Above the rail and belt of a sliding table, something must keep off glue drips and stray hands, on 400 robots a year. It is held only at its ends, between two 2 mm plates 453 mm apart, each with M3 screws 47.5 mm either side of the centre. Measured from the height of those screws, the moving saddle passes 4 mm below, its screw heads rise to the screws' own height within 32 mm of the centre, its risers run 53.5 mm out on both sides, and the table's underside is 12 mm above.

With no support along 453 mm, the cover has to be stiff within very little height. I make it 104 mm wide, which leaves 1.5 mm to each riser, with a 2 mm top and a rib 8 mm wide and 10 mm high along each edge. The ribs give it about 39 times the stiffness of a flat 2 mm sheet: 10 N at mid-span bends it about 0.1 mm. With ribs only 6 mm high, a hand that leans on it with more than about 20 N would press it onto the saddle's screw heads. That is too soft for a cover that must keep hands off. At 10 mm it takes over 90 N in the middle to bend it by 1 mm. A hand that leans harder brings the ribs down on the saddle's flat plate, with the top still clear of the screw heads. The table passes 5 mm above.

The end plates have to reach as high as the cover to close its ends. I ask their designer to take them up to 7 mm above the screws, 4 mm more than they have now.

Between the ribs the underside sits 5 mm above the saddle's screw heads. The ribs themselves end 1 mm above the saddle's plate.

They also hold the M3 threads, tapped straight into the sawn ends, so nothing else needs machining. The section is extruded in 6063 and left bare.

The part in build123d (millimetres):

```python
"""Y cover, in its place on the robot: z = 0 is the bench, the end screws lie at z = 138, and the cover runs from y = 10 to y = 463."""

import math
from typing import NamedTuple
from build123d import *

UP = (0, 0, 1)
RIGHT = (1, 0, 0)
LEFT = (-1, 0, 0)
BACK = (0, 1, 0)
FRONT = (0, -1, 0)
SIDES = (-1, 1)
CUT = Mode.SUBTRACT
DECK_Z = 115
JOINT_Y = 10


def frame(origin, x, z):
    return Plane(origin, x_dir=x, z_dir=z).location


BED_W = 104
BED_END = 463
COVER_PORT = (47.5, 138)
Y_COVER_Z, Y_COVER_T, Y_PLATE_T = (135, 145), 2, 2
PAN = "ISO7045"
PITCH = {3: 0.5, 4: 0.7, 5: 0.8, 6: 1.0}


class Fixing(NamedTuple):
    """Like screws: standard, thread, length, the thickness that they clamp, and the seats of their heads."""
    kind: str
    d: int
    length: float
    grip: float
    seats: list

    def on(self, *places):
        return self._replace(seats=[place * seat for place in places for seat in self.seats])

    def side(self, sign):
        return self._replace(seats=[seat for seat in self.seats if seat.position.X * sign > 0])

    @property
    def name(self):
        return f"{self.kind} M{self.d}x{self.length}"


def facing(way, points):
    return [Plane(point, z_dir=way).location for point in points]


Y_COVER_SCREWS = Fixing(PAN, 3, 10, Y_PLATE_T, facing(UP, [(s * COVER_PORT[0], COVER_PORT[1] - DECK_Z, Y_PLATE_T) for s in SIDES]))
Y_PLATES = [frame((0, JOINT_Y, DECK_Z), RIGHT, FRONT), frame((0, BED_END, DECK_Z), LEFT, BACK)]


def rod(d, z, places=((0, 0),), mode=Mode.ADD):
    """Cylinders from z[0] to z[1] along the z of each place."""
    with Locations(*places), Locations((0, 0, (z[0] + z[1]) / 2)):
        Cylinder(d / 2, abs(z[1] - z[0]), mode=mode)


def drill(places, d, depth):
    rod(d, (-depth, 0), places, CUT)


def prism(sketch, z, plane=Plane.XY, mode=Mode.ADD):
    """The sketch, extruded from z[0] to z[1] along the plane's normal."""
    extrude(plane.offset(z[0]) * sketch, z[1] - z[0], dir=plane.z_dir, mode=mode)


def profile(corners, *holes):
    """A sketch through corners (x, y); a third number rounds that corner."""
    with BuildSketch() as sketch:
        Polygon(*[corner[:2] for corner in corners], align=None)
        for x, y, radius in (corner for corner in corners if len(corner) == 3):
            fillet(sketch.vertices().sort_by_distance((x, y, 0))[0], radius)
        for hole in holes:
            add(hole, mode=CUT)
    return sketch.sketch


def mirrored(corners, about=0):
    """The right half of an outline, completed by its left half."""
    return [(about + x, *rest) for x, *rest in corners] + [(about - x, *rest) for x, *rest in corners[::-1]]


def tap_holes(fixing, through=0.0):
    """Tapped holes: through that thickness, or blind with room for the tap."""
    mouths, pitch = [seat * Pos(0, 0, -fixing.grip) for seat in fixing.seats], PITCH[fixing.d]
    thread = through or math.ceil(2 * (fixing.length - fixing.grip + 1.5 * pitch)) / 2
    drill(mouths, fixing.d, thread)
    if not through:
        drill(mouths, fixing.d - pitch, thread + 2 * pitch)


def y_cover_section():
    half, (low, top) = BED_W / 2, Y_COVER_Z
    return profile(mirrored([(half, top, 1), (half, low, 0.5), (COVER_PORT[0] - 3.5, low, 1), (COVER_PORT[0] - 3.5, top - Y_COVER_T, 2)]))


with BuildPart() as part:
    prism(y_cover_section(), (-BED_END, -JOINT_Y), Plane.XZ)
    tap_holes(Y_COVER_SCREWS.on(*Y_PLATES))

result = part.part
```
